- Threaded ring by which an officer locks a drone's plug-in arm to its body, by hand and often in gloves.
- Lengths run from the joint face, outward positive. The body's socket has an M42 × 1.5 male thread from 0 back to −5.8; the body's skin ends at −6.
- The arm has a flange 40 mm across, from 0 to 2, then a 35 mm neck. A fixed sleeve, 45 mm across, starts at 4.5. The ring stays on the arm between flange and sleeve.
- A greased O-ring, 40 × 1.5 mm, lies round the flange; its drag must keep the ring from shaking loose.
- A separate spigot takes the arm's bending. At worst the ring sees 330 N of pull.
- Rain and grit; 720 a year.

The room between body and sleeve is 10.5 mm long, so the collar is 9.5 mm. It is turned and threaded on 7075-T6 tube, a hard alloy for a fine thread that is used at every outing, and anodised.

A 2 mm lip with a 35.3 mm bore passes the neck and pulls on the flange's back. At 330 N it shears at about 1.3 MPa, so the thread and the grip set the size, not the load. In front of the lip a groove of 42.7 mm squeezes the O-ring by 0.16 mm, which gives the drag.

The outside is 49 mm, with sixteen flutes milled 0.7 mm deep. They give gloved fingers a hold and leave 2.5 mm of wall over the groove. When the collar is unscrewed, its end bears on the sleeve and pushes the arm out.

The part in OpenSCAD (millimetres):

```openscad
// Collar.

$fn = 192;

THREAD_D = 42;
FLANGE_D = 40;
FLANGE_T = 2;
SEAL_CORD = 1.5;
DRAG_SQUEEZE = 0.16;
COLLAR_D = 49;
COLLAR_FROM = -5.5;
COLLAR_TO = 4;
COLLAR_RELIEF = 2.15;
COLLAR_BORE = 35.3;
// shallow, as a grip for the fingers
FLUTES = 16;
FLUTE_D = 6.35;
FLUTE_DEPTH = 0.7;

r = COLLAR_D / 2;
thread = THREAD_D / 2;
relief = FLANGE_T - COLLAR_RELIEF;
groove = FLANGE_D / 2 + SEAL_CORD - DRAG_SQUEEZE;

// Outside and inside of the collar, each from its mouth to its lip, as [radius, height].
outside = [
    [r - 0.8, COLLAR_FROM],
    [r, COLLAR_FROM + 0.8],
    [r, COLLAR_TO - 0.8],
    [r - 0.8, COLLAR_TO]
];
inside = [
    [thread + 0.3, COLLAR_FROM],
    [thread, COLLAR_FROM + 0.3],
    [thread, relief],
    [groove, relief],
    [groove, FLANGE_T],
    [COLLAR_BORE / 2, FLANGE_T],
    [COLLAR_BORE / 2, COLLAR_TO]
];

function reversed(points) = [for (i = [len(points) - 1 : -1 : 0]) points[i]];

module collar() {
    difference() {
        rotate_extrude()
            polygon(concat(outside, reversed(inside)));
        for (i = [0 : FLUTES - 1])
            rotate([0, 0, i * 360 / FLUTES])
                translate([(COLLAR_D + FLUTE_D) / 2 - FLUTE_DEPTH, 0, 0])
                    cylinder(d = FLUTE_D, h = COLLAR_D, center = true);
    }
}

collar();
```
